- Datum: pivot axis, rocker level; x toward the nose, z up, mm.
- Job: a sprung rocker in a ball table. Carriers press it down as they arrive over its tail or from the side; its nose then rises and holds them.
- At rest it tilts nose-up by 9°, and the nose's top edge must stand 4 above the carriers' underside, which runs 22.2 above the pivot. A finger presses it 7° down.
- Pivot: 8 mm pin between flanges 64 apart, a 1.6 washer each side. Window from x −51 to 95.
- A 2 mm end plate is welded on at x 90 and takes the carrier's 2,500 N.
- Pressed, it must land on a crossbar's edge at x 37, z −2, under 200 N at the nose.
- A spring leg of 1.8 wire pushes up from inside at x 45, z 10.
- Static-protected room; 1,000 a year.

A channel folded from 2 mm S355 gives a smooth top to run on and two cheeks to carry the pin, and it needs no dies. It is laser-cut, bent, drilled in line and coated with conductive powder after the end plate is welded on.

The top lies 12 mm above the pivot. With the plate's face at x 92 and 9° of tilt, the nose edge comes to 12 cos 9° + 92 sin 9° = 26.2 mm, 4 above the carrier's underside. The tail runs back 48 mm and stays sunken.

At 59 mm wide it leaves 0.9 mm each side beyond the washers. The long edges are bevelled 8 mm at 35°. That drops 5.6 mm, more than the 4 mm catch, so a carrier from the side meets a slope and not a wall.

The cheeks are 14 mm deep, so their lower edges land on the crossbar at z −2. The pin holes reach below that edge, so round ears of 9 mm radius close them there.

The model, in OpenSCAD:

```openscad
// Rocker.

$fn = 96;

SHEET = 2;
BEND_R = 2;
ROCKER_W = 59;
ROCKER_TOP = 12;
ROCKER_NOSE = 90;
ROCKER_TAIL = 48;
BEVEL_W = 8;
BEVEL = 35;
BEVEL_H = BEVEL_W * tan(BEVEL);
CHEEK = 14;
EAR_R = 9;
PIN_HOLE = 8.2;
eps = 0.01;

mid = SHEET / 2;
side = (ROCKER_W - SHEET) / 2;
ridge = ROCKER_W / 2 - BEVEL_W - mid * tan(BEVEL / 2);
shoulder = BEVEL_H + mid * tan(45 - BEVEL / 2);

// An outline from its +x half.
function symmetric(points) = concat(
    points,
    [for (i = [len(points) - 1 : -1 : 0]) [-points[i].x, points[i].y]]
);

// Closed section of folded sheet about its middle line.
module folded(points) {
    module bend_centres() {
        offset(delta = -(BEND_R + SHEET / 2)) polygon(points);
    }
    difference() {
        offset(r = BEND_R + SHEET) bend_centres();
        offset(r = BEND_R) bend_centres();
    }
}

// The folded section, open below the cheeks.
module section() {
    intersection() {
        folded(symmetric([[side, -2 * CHEEK], [side, -shoulder], [ridge, -mid]]));
        translate([-ROCKER_W / 2 - eps, -CHEEK])
            square([ROCKER_W + 2 * eps, CHEEK + eps]);
    }
}

module ear() {
    rotate([90, 0, 0])
        linear_extrude(SHEET, center = true)
            intersection() {
                circle(EAR_R);
                translate([-EAR_R, -EAR_R]) square([2 * EAR_R, EAR_R]);
            }
}

module rocker() {
    difference() {
        union() {
            translate([-ROCKER_TAIL, 0, ROCKER_TOP])
                rotate([90, 0, 90])
                    linear_extrude(ROCKER_TAIL + ROCKER_NOSE) section();
            for (y = [-side, side])
                translate([0, y, 0]) ear();
        }
        rotate([90, 0, 0])
            cylinder(h = ROCKER_W + 2 * eps, r = PIN_HOLE / 2, center = true);
    }
}

rocker();
```
